A patrol robot has a shallow box on each flank, and this part closes the top of one and, turned over, the bottom: 200 a year. The box's bent outer wall is welded to it; measured from the hull's side and the box's middle, that wall's inner face runs parallel to the hull, 106 mm out, for 155 mm each way, then straight back to the hull at 247 mm each way, with 2 mm inside bend radii. The part also holds the box to the hull by M4 screws that come from inside the hull, at 0 and ±195 mm and 13 mm from the box's edge. The box weighs about 1.5 kg, is shaken at three times that, and stands in the rain.

The outline follows the wall's inner face, so the plate drops into the bent wall and also holds it to shape for welding. Its two outer corners have a 2 mm radius to sit in the wall's bends.

Loose nuts in the box's corners would be awkward to hold, so the threads are fixed. Along the hull side, one lip is bent square, 22 mm deep and 440 mm long, and lies flat against the hull. Three 5.4 mm holes in it take press-in M4 nuts. The lip ends 25 mm beyond the outer screws, short of the narrow tips of the plate. If the tips stopped where the bend starts, a slot 4 mm wide and about 25 mm long would stay open between each tip and the hull, and on top of the box the rain that runs down the hull would fall in. So both tips reach 3.5 mm further, to 0.5 mm from the hull, with a relief 2 mm wide cut back to the bend beside each end of the lip. A bead of sealant, laid once the box is screwed on, closes the top plate's joint with the hull and its reliefs; the bottom plate's joint stays open as a drain, mainly through its two reliefs of 2 by 4 mm.

The load is small: 44 N over the six screws of a box. Aluminium of 2 mm is chosen for welding and for the press-in nuts, not for strength. The same plate turned over closes the bottom, so one laser program and one bend make all four.

The part in build123d (millimetres):

```python
"""Pannier plate, as the top of the right-hand box: x runs outward from the robot's middle, with the hull's side at x = 150; y starts at the box's middle, z at its top edge."""

from build123d import *

UP = (0, 0, 1)
LEFT = (-1, 0, 0)
UNDER = (Align.CENTER, Align.CENTER, Align.MAX)


def spot(x, y, z, way=UP):
    """A place on a face whose normal is way: where a hole starts or a screw's head bears."""
    return Location(Plane((x, y, z), z_dir=way))


CLINCH_HOLE = 5.4
SKIN = 2
HULL_X = 150
LIP = 18
PANNIER_X = 260
PANNIER_Y = 156
PANNIER_ROOT_Y = 248
PANNIER = [(HULL_X + 1.5, -PANNIER_ROOT_Y), (PANNIER_X - SKIN, -PANNIER_Y), (PANNIER_X - SKIN, PANNIER_Y), (HULL_X + 1.5, PANNIER_ROOT_Y)]
PANNIER_SCREW_Y = (-195, 0, 195)
PANNIER_SCREW_IN = 13
TIP_GAP = 0.5  # from the plate's tips to the hull; sealant closes it on top of the box


def holes(places, d, depth=8):
    with Locations(*places):
        Cylinder(d / 2, depth, align=UNDER, mode=Mode.SUBTRACT)


def outline(points, radius=0):
    face = Face(Wire.make_polygon(points))
    face = face if face.normal_at().Z > 0 else Face(Wire.make_polygon(points[::-1]))
    return face.fillet_2d(radius, face.vertices()) if radius else face


def shifted(path, by):
    """The path moved to its left."""
    ways = [(Vector(b) - Vector(a)).normalized() for a, b in zip(path, path[1:])]
    lefts = [Vector(-w.Y, w.X) for w in ways]
    return [Vector(p) + (a + b) * (by / (1 + a.dot(b))) for p, a, b in zip(path, lefts[:1] + lefts, lefts + lefts[-1:])]


def folded(path, t):
    """The section of a bent sheet: one face follows the path, the metal lies to its left, inside radii equal t."""
    turns = [(Vector(b) - Vector(a)).cross(Vector(c) - Vector(b)).Z for a, b, c in zip(path, path[1:], path[2:])]
    near, far = shifted(path, 0), shifted(path, t)
    with BuildLine() as edge:
        FilletPolyline(*near, radius=[2 * t if turn > 0 else t for turn in turns])
        FilletPolyline(*far, radius=[t if turn > 0 else 2 * t for turn in turns])
        Line(near[0], far[0])
        Line(near[-1], far[-1])
    return Face(Wire(edge.edges()))


def flange(a, b, normal, t, length):
    """Bends a lip off the sheet's outer edge a-b, square and away from normal. Seen from outside, the sheet lies left of a-b."""
    along = Vector(b) - Vector(a)
    out = along.normalized().cross(Vector(normal))
    section = Plane(a, x_dir=out, z_dir=Vector(normal).cross(out)) * folded([(-1, 0), (2 * t, 0), (2 * t, length)], t)
    extrude(section, along.length, dir=along.normalized())


inside, root, edge = shifted(PANNIER, SKIN), HULL_X + 2 * SKIN, HULL_X + TIP_GAP
tip = inside[0] + (inside[1] - inside[0]) * ((edge - inside[0].X) / (inside[1].X - inside[0].X))
with BuildPart() as plate:
    with BuildSketch() as plan:
        add(outline([tip, inside[1], inside[2], (edge, -tip.Y)]))
        fillet(plan.vertices().group_by(Axis.X)[-1], SKIN)
        with Locations((HULL_X, 0)):  # for the lip's bend, with a relief at each end
            Rectangle(4 * SKIN, 2 * (PANNIER_SCREW_Y[2] + 25 + SKIN), mode=Mode.SUBTRACT)
    extrude(amount=-SKIN)
    flange((root, PANNIER_SCREW_Y[2] + 25, 0), (root, PANNIER_SCREW_Y[0] - 25, 0), UP, SKIN, LIP + 2 * SKIN)
    holes([spot(HULL_X, y, -PANNIER_SCREW_IN, LEFT) for y in PANNIER_SCREW_Y], CLINCH_HOLE, SKIN)

result = plate.part
```
